For the chain tensioners of a four-wheel carrier we need the abutment at the end of each frame rail.

- The rail is steel channel, 50 mm high and 30 mm deep, with 4 mm walls, sawn square.
- An M8 eye bolt comes out of the channel lengthwise, at mid-height, with its axis 11 mm from the back of the web.
- Its lock nut, 13 mm across flats, bears on the outside of this part and draws the axle outward.
- The pull reaches 6 kN if the axle's clamp bolt slips under full chain load.
- The same piece should serve both ends and both sides of the vehicle.
- Mud and rain; no sharp corners, as people walk past.
- 2,400 a year.

The part has to spread one bolt's pull into a channel's end, so a flat plate that covers the end and is welded to it is the simplest answer. It is 50 x 30 mm, flush with the channel, and nothing stands out beyond the rail's outline.

The 9 mm hole lies at mid-height, 11 mm from one long edge. That is only 7 mm from the web's inner face, so most of the pull goes straight into the web and the neighbouring parts of the flanges, not across the middle of the plate. I choose 4 mm S355, the same as the channel's wall, so that both heat evenly under the weld. A flush plate leaves no outside corner for a fillet, and inside, a fillet along the web would run into the hole, whose edge is only 2.5 mm away. So the seam is a butt weld from outside, along the web and both flanges, dressed flush. The nut presses the plate against the rail's end, so the weld only has to hold it in place.

Because the hole is at mid-height, turning the plate over makes it fit a rail of the other hand, and one piece serves all eight places. It is laser cut with 1 mm corner radii, then coated with the frame.

CAD program (build123d, mm):

```python
"""Rail end."""

from build123d import *

CLEAR = {3: 3.4, 4: 4.5, 6: 6.6, 8: 9, 10: 11, 12: 13, 35: 35.5}  # clearance holes
TUBE = 30
RAIL_H = 50
RAIL_T = 4
EYE_T = 14
EYE_OFFSET = RAIL_T + EYE_T / 2

with BuildPart() as plate:
    with BuildSketch() as outline:
        Rectangle(TUBE, RAIL_H, align=(Align.MIN, Align.CENTER))
        fillet(outline.vertices(), 1)
        with Locations((EYE_OFFSET, 0)):
            Circle(CLEAR[8] / 2, mode=Mode.SUBTRACT)
    extrude(amount=RAIL_T)

result = plate.part
```
